- Surrounds a thermostat's knob, shows where to read the scale, and stops the knob at both ends of its 270° turn.
- Datum: spindle axis, z 0 on the box lid. The spindle is Ø6. The lid's flat face ends 29 mm from the axis on one side. On the opposite side a Ø10 badge recess, 0.3 mm deep, starts 24.5 mm from the axis.
- Lid: two Ø7.4 spigots, 1.33 mm high, 14 mm either side of the axis. An M4 screw with a Ø9.4 collar passes through each. A 1.5 mm O-ring on the spigot, under the collar, needs about 22% squeeze.
- Knob: Ø42 from z 4.2 to 8.5, Ø43.2 above. It is hollow up to z 13.7, between radii 5 and 19. Inside hangs a stop lug, 45° wide, radii 14.9 to 17.9, reaching down to z 7.
- A forced knob brings 2 N·m.
- Outdoors; seen by the user. 50,000 pieces yearly.

This is a visible part with one loaded feature, and it stands outdoors, where sunlight chalks ABS and makes it brittle. So it is moulded in black ASA, parted at its flat back.

The floor is 2.5 mm thick. That puts the screw collars 1.17 mm above the spigots and squeezes the O-rings 22%. Ø7.6 holes fit over the spigots, which take the stop torque, 2000 / 28 = 71 N each, and share the lug's side force.

The stop lug is 45° wide, like the knob's, which leaves 270° of turn. It stands up to z 11, so the two overlap by 4 mm. The force is 2000 / 16.4 = 122 N. At the root, 6.5 mm lower, the 3 × 12.9 mm section sees about 10 MPa, well within ASA.

The outer ring is Ø48.5 and 6 mm high, with a 44.5 mm bore that clears the knob by over 1 mm. A V groove in the rim, opposite the lug, is the index.

The lid's badge recess sets the ring's diameter. A Ø51 ring would cover 1 mm of the recess, so a badge couldn't lie clear of it. Ø48.5 clears the recess by 0.25 mm and leaves the rim about 2 mm wide.

The model, in FreeCAD:

```python
"""Bezel."""

import FreeCAD as App
import Part
from FreeCAD import Vector
from math import cos, degrees, radians, sin, tan

DRAFT = 1
SLOPE = tan(radians(DRAFT))
FIX_Y = 14
SPIGOT_D = 7.4
FIXINGS = [(0, -FIX_Y), (0, FIX_Y)]
BEZEL_D, BEZEL_BORE, BEZEL_SIDE, BEZEL_H, BEZEL_FLOOR = 48.5, 44.5, 5, 6, 2.5  # the ring clears the lid's badge recess by 0.25
SWEEP = 270
BEZEL_LUG_Z = 11
END_LUG_R = 16.4
END_LUG_T = 3
END_LUG_ARC = (360 - SWEEP) / 2
STEM_D = 6


def outline(corners):
    """A face from corners (x, z) or (x, z, radius)."""
    points = [Vector(c[0], 0, c[1]) for c in corners]
    bends = []
    for i, corner in enumerate(corners):
        point = points[i]
        if len(corner) < 3:
            bends.append((point, None, point))
            continue
        radius = corner[2]
        back = (points[i - 1] - point).normalize()
        ahead = (points[(i + 1) % len(points)] - point).normalize()
        half = back.getAngle(ahead) / 2
        length = radius / tan(half)
        middle = point + (back + ahead).normalize() * (radius / sin(half) - radius)
        bends.append((point + back * length, middle, point + ahead * length))

    edges = []
    for i, (start, middle, end) in enumerate(bends):
        edges.append(Part.LineSegment(bends[i - 1][2], start).toShape())
        if middle is not None:
            edges.append(Part.Arc(start, middle, end).toShape())
    return Part.Face(Part.Wire(edges))


def turned(*corners):
    """A round body about z, from corners (r, z) or (r, z, radius)."""
    return outline(corners).revolve(Vector(0, 0, 0), Vector(0, 0, 1), 360)


def end_lug(angle, z0, z1):
    """A curved stop under the knob, centred on angle and drafted from z0 to z1"""
    height = z1 - z0
    draft = height * SLOPE
    arc = END_LUG_ARC + degrees(draft / END_LUG_R)  # the draft takes this off again
    inner, outer = END_LUG_R - END_LUG_T / 2, END_LUG_R + END_LUG_T / 2

    def polar(radius, side):
        a = radians(angle + side * arc / 2)
        return Vector(radius * cos(a), radius * sin(a), z0)

    base = Vector(0, 0, z0)
    ring = Part.makeCone(outer, outer - draft, height, base).cut(
        Part.makeCone(inner, inner + draft, height, base)
    )

    # a sector that leans outwards, so that both its sides close in by the draft
    sector = Part.Face(Part.makePolygon([base, polar(2 * outer, -1), polar(2 * outer, 1), base]))
    lean = draft / sin(radians(arc / 2))
    a = radians(angle)
    return ring.common(sector.extrude(Vector(lean * cos(a), lean * sin(a), height)))


r, bore = BEZEL_D / 2, BEZEL_BORE / 2
bezel = turned(
    (STEM_D / 2 + 0.3, 0),
    (r, 0),
    (r - 0.15, BEZEL_SIDE, 0.4),
    (bore, BEZEL_H, 0.3),
    (bore - 0.2, BEZEL_FLOOR, 0.5),
    (STEM_D / 2 + 0.3, BEZEL_FLOOR),
)
for x, y in FIXINGS:
    bezel = bezel.cut(
        Part.makeCylinder(SPIGOT_D / 2 + 0.1, 3 * BEZEL_FLOOR, Vector(x, y, -1.5 * BEZEL_FLOOR))
    )
bezel = bezel.fuse(end_lug(180, BEZEL_FLOOR, BEZEL_LUG_Z))

# the index, a V groove behind the knob
groove = [
    Vector(bore - 1, 0, BEZEL_SIDE - 0.2),
    Vector(bore - 1, 0.9, BEZEL_H + 0.1),
    Vector(bore - 1, -0.9, BEZEL_H + 0.1),
]
index = Part.Face(Part.makePolygon(groove + groove[:1])).extrude(Vector(5, 0, 0))

result = bezel.cut(index)
Part.show(result)
```
